Design the pin on which a field robot's suspension arms hinge, 192 a year. It passes through a stack bored 20 mm: a carrier 110 mm wide, then on each side a shim of 0.1 to 2 mm and a steel sleeve 16 mm long and 25 mm outside, on which the arm's bush turns. On one pin in four, a damper's foot also turns on the bare shank: its lined bush, 25 mm long, sits in a 26 mm slot in the middle of the carrier. The pin must clamp this stack with 40 kN so that only the bushes move, while the arm loads it with up to 7 kN at each end, 10 mm outside the carrier, in mud and rain.

Clamping is the main duty, so this is really a fitted bolt. Depending on the shims, the stack measures 142.2 to 146 mm. The shank is 141 mm long, so it always ends inside the stack and the nut always pulls on the sleeves.

The shank is 19.96 mm across, a sliding fit in the 20 mm bores. Behind it comes 30 mm of M16 thread, enough for a washer and a full-height lock nut even on the longest stack. The clamp force makes 40,000 / 157 = 255 MPa in the thread. In the shank, 128 MPa of tension and 90 MPa of bending add up to 218 MPa. 42CrMo4 carries both comfortably.

The head is 30 mm across and 5 mm thick. Two milled flats, 24 mm apart, take the same spanner as the nut. The pin is turned from bar, its shank ground to Ra 0.4 for the damper's bush, and zinc-plated. The soft zinc wears off under that bush, and the steel then rusts and scours the lining. So the plating must change to chemical nickel, which is hard; still look there for rust and play at each service.

The model, in CadQuery:

```python
"""Pivot pin."""

import cadquery as cq

PIN, PIN_PLAY, PIN_THREAD, PIN_TAIL, PIN_HEAD = 20, 0.04, 16, 30, (30, 5)
PIN_SHORT = 3
SLEEVE_L = 16
SHIM = (PIN, 28, 1)  # DIN 988, picked from 0.1 to 2 thick for each welded fork, so that 0.2 of end play is left
CARRIER_W = 110  # over the steering housing, and over each pair of bulkheads
PIVOT_GRIP = CARRIER_W + 2 * (SHIM[2] + SLEEVE_L) - PIN_SHORT


def pin(grip):
    """Head, shank and threaded tail; the thread runs out inside the stack."""
    journal = PIN - PIN_PLAY
    head = (
        cq.Workplane("XY")
        .circle(PIN_HEAD[0] / 2)
        .extrude(PIN_HEAD[1])
        .faces(">Z")
        .edges()
        .chamfer(0.5)
    )
    flats = (  # flats for a 24 mm spanner
        cq.Workplane("XY")
        .rarray(1, PIN_HEAD[0], 1, 2)
        .rect(PIN_HEAD[0], PIN_HEAD[0] - 24)
        .extrude(PIN_HEAD[1])
    )
    shank = (
        cq.Workplane("XY")
        .circle(journal / 2)
        .extrude(-grip)
        .faces("<Z")
        .edges()
        .chamfer(0.5)
    )
    tail = (
        cq.Workplane("XY", origin=(0, 0, -grip))
        .circle(PIN_THREAD / 2)
        .extrude(-PIN_TAIL)
        .faces("<Z")
        .edges()
        .chamfer(1.4)
    )
    return head.cut(flats).union(shank).union(tail)


result = pin(PIVOT_GRIP)
```
